A mower's 680 g battery pack goes in from below, and this part closes its room. Water is hosed at the machine, and the underside meets wet grass.

Heights count down from the level face around the opening; x and y from the opening's middle.

- Opening: 55 × 140. The face around it is about 89 × 174.
- A soft foam ring, 3 thick and 3.4 wide, surrounds the opening and seals when squeezed to 2.
- Six 4.2 mm screws enter the face at x −36.5, y ±44; x 2.5, y ±80.5; and x 35.2, y ±44.
- The pack's underside should rest 0.6 mm above the face, inside the opening.
- Owners or workshops remove it every few years.
- One per mower, 50,000 a year.

The seal only works at the right squeeze, whatever the person with the screwdriver does. So each screw passes through a round boss 2 mm high that lands on the housing's face. Once the bosses touch, the foam is at 2 mm and more torque changes nothing.

The cover itself is a flat plate 3 mm thick, moulded in PC-ABS. Its outline follows the landing face. Two ribs, 120 mm long and 35 mm apart, stand 2.6 mm up from the plate. They reach 0.6 mm into the opening and carry the pack near its long edges. The holes are 4.6 mm, which lets six screws find their places without reaming. Everything stands on one side of the plate, so a plain two-part mould makes it without slides.

The part in CadQuery (millimetres):

```python
"""Battery cover, drawn in the mower's coordinates: z points up, and x toward the tail.
The housing's face lies at z = 80, and the opening's middle at x = 89.5, y = 0."""

import cadquery as cq

WALL = 3
LARGE_CLEAR = 4.6
BATTERY_X = (62, 117)
BATTERY_Z = (80, 137)
BATTERY_SEAT = 0.6
SEAL_GAP = 2
RIB_PITCH = 22
COVER_SCREWS = [(x, s * y) for x, y in ((53, 2 * RIB_PITCH), (92, 80.5), (124.7, 2 * RIB_PITCH)) for s in (-1, 1)]  # the last pair enters two of the housing's ribs, which stand RIB_PITCH apart


def both_sides(half):
    """A whole outline from its +y half, which runs from nose to tail."""
    return [(x, -y, r) for x, y, r in half if y] + half[::-1]


def sketch(corners):
    """A face through corners (u, v, radius)."""
    outline = cq.Sketch().face(cq.Wire.makePolygon([cq.Vector(x, y, 0) for x, y, r in corners], close=True))
    for x, y, r in corners:
        outline = outline.reset().vertices(cq.selectors.NearestToPointSelector((x, y, 0))).fillet(r)
    return outline.reset()


BATTERY_LID = both_sides([(47, 52, 6), (60, 70, 6), (80, 87, 6), (110, 87, 3), (113, 76, 4), (124, 74, 8), (136, 48, 12)])

top = BATTERY_Z[0] - SEAL_GAP
result = (
    cq.Workplane("XY", origin=(0, 0, top))
    .placeSketch(sketch(BATTERY_LID))
    .extrude(-WALL, taper=1)
    .pushPoints(COVER_SCREWS)
    .circle(8 / 2)
    .extrude(SEAL_GAP, taper=1)
    .pushPoints([(BATTERY_X[0] + 10, 0), (BATTERY_X[1] - 10, 0)])
    .rect(2, 120)
    .extrude(SEAL_GAP + BATTERY_SEAT, taper=1)
    .pushPoints(COVER_SCREWS)
    .circle(LARGE_CLEAR / 2)
    .cutThruAll()
)
```
